- Raises and lowers the condenser under a microscope's stage: 7 mm up and 5 mm down from the position given here.
- Datum: x right and y back from the optical axis, z up from the stage's top.
- Fixed guide, z = -68 to -13, front face at y = 40: a 60° groove for a tongue 18 wide at y = 39.7 and 4 deep, with 0.04 play. Behind it a channel at least 8.8 wide runs back to y = 55.1.
- Pinion: module 0.5, 20 teeth, 10 mm face centred on x = 0, axis y = 59, z = -55.5. Fingers may force it with 0.3 N m.
- A fixed M3 screw from the right, tip at x = 2.5, y = 50.6, z = -30, must end the travel both ways.
- The condenser's carrier bears at y = 36.7, with M3 clearance holes at x = ±6.5, z = -73 and x = 0, z = -52. A hand may press on the condenser with 5 N, on the optical axis.
- The stage's underside is at z = -9.5.
- 4,000 a year.

Tongue, rack and mounting face all run vertically, so the slide is a 59 mm length of 6063-T6 extrusion. The dovetail, slot and teeth are cut, and it is anodised.

A plate 26 mm wide and 3 mm thick faces the carrier and has three M3 threads. Behind it is the tongue, and from that an 8 mm rib reaches back through the guide's channel to the pinion.

The slide's top is at z = -20, so even raised by 7 mm it stays 3.5 mm below the stage. At the bottom of the travel 43 mm is still guided. The pinion holds the slide up at y = 54, so a 5 N hand on the optical axis then loads the ends with about 5 x 54 / 43 = 6.3 N.

The rib's teeth take 300 / 5 = 60 N. Across 8 mm that is 6 x 60 x 1.125 / (8 x 1.2²) = 35 MPa at the root.

A slot 2 mm deep in the rib's right side is 15 mm long: 12 of travel and 3 of screw. It lies above the teeth, so neither weakens the other.

The model, in FreeCAD:

```python
"""Condenser slide."""

import math
import FreeCAD as App
import Part
from FreeCAD import Vector

MODULE = 0.5
BOSS_H = 13
BRACKET_FRONT = 39.7
CONDENSER_Y = 59
CONDENSER_Z = -55.5
CONDENSER_PINION = 20
CONDENSER_LIFT = (-5, 7)
CARRIER_Y = 36.7
CONDENSER_WAY = (18, 4)
LAND = 0.6
UP = Vector(0, 0, 1)
BACK = Vector(0, 1, 0)
PITCH = {1.6: 0.35, 2: 0.4, 2.5: 0.45, 3: 0.5, 4: 0.7}


def tan(angle):
    return math.tan(math.radians(angle))


def polygon(points):
    return Part.Face(Part.makePolygon(points + points[:1]))


def both(half):
    """The right half of an outline, and its mirror image."""
    return half + [(-x, y) for x, y in half[::-1]]


def rack(at, first, last):
    """Gaps of a rack: a point of the pitch line with a gap on it, first and last gap."""
    half = MODULE * math.pi / 4 + 0.02
    profile = both([(half + h * tan(20), h) for h in (-1.25 * MODULE, 1.1 * MODULE)])
    width = RIB_W + 2
    gap = polygon([at + Vector(-width / 2, h, a) for a, h in profile]).extrude(Vector(width, 0, 0))
    return [gap.translated(UP * (k * math.pi * MODULE)) for k in range(first, last + 1)]


def tongue(guide):
    """The right half of a male dovetail as (across, up) from its shoulder."""
    neck, depth = guide[0] / 2, guide[1]
    land = neck + (depth - LAND) / tan(60)
    return [(neck, 0), (land, depth - LAND), (land, depth)]


def tapped(at, along, size, length):
    """A hole for a screw that goes in by length."""
    pitch = PITCH[size]
    r = (size - pitch) / 2
    depth = length + 4 * pitch + 0.1
    tap_depth = length + 2 * pitch
    thread = Part.makeCylinder(size / 2, tap_depth, at, along)
    core = Part.makeCylinder(r, depth - tap_depth, at + along * tap_depth, along)
    tip = Part.makeCone(r, 0, r / tan(118 / 2), at + along * depth, along)
    return thread.multiFuse([core, tip])


RIB_W, RIB_TOP = 8, CONDENSER_Y - MODULE * (CONDENSER_PINION / 2 - 1)
SPINE_X = 8.5
CONDENSER_STOP = Vector(SPINE_X, 50.6, -30)  # its screw runs in a slot of the condenser slide
SLIDE_Z = (-79, -BOSS_H - CONDENSER_LIFT[1])
SLIDE_SLOT = (CONDENSER_STOP.z - CONDENSER_LIFT[1] - 1.5, CONDENSER_STOP.z - CONDENSER_LIFT[0] + 1.5)
CONDENSER_RACK = (Vector(0, RIB_TOP - MODULE, CONDENSER_Z), -8, 7)
CARRIER_SCREWS = [tapped(Vector(x * 6.5, CARRIER_Y, z), BACK, 3, 5) for x, z in ((-1, -73), (1, -73), (0, -52))]


def slide_section():
    way = [(a, BRACKET_FRONT + b) for a, b in tongue(CONDENSER_WAY)]
    return both([(13, CARRIER_Y), (13, BRACKET_FRONT), *way, (RIB_W / 2, way[2][1]), (RIB_W / 2, RIB_TOP)])


slide = polygon([Vector(x, y, SLIDE_Z[0]) for x, y in slide_section()]).extrude(UP * (SLIDE_Z[1] - SLIDE_Z[0]))

slot = Part.makeBox(2, 3.4, SLIDE_SLOT[1] - SLIDE_SLOT[0],
                    Vector(RIB_W / 2 - 2, CONDENSER_STOP.y - 1.7, SLIDE_SLOT[0]))
slot = slot.makeFillet(1.69, [e for e in slot.Edges if e.BoundBox.XLength > 1])
slide = slide.cut(slot)

for tool in CARRIER_SCREWS + rack(*CONDENSER_RACK):
    slide = slide.cut(tool)

result = slide.removeSplitter()
Part.show(result)
```
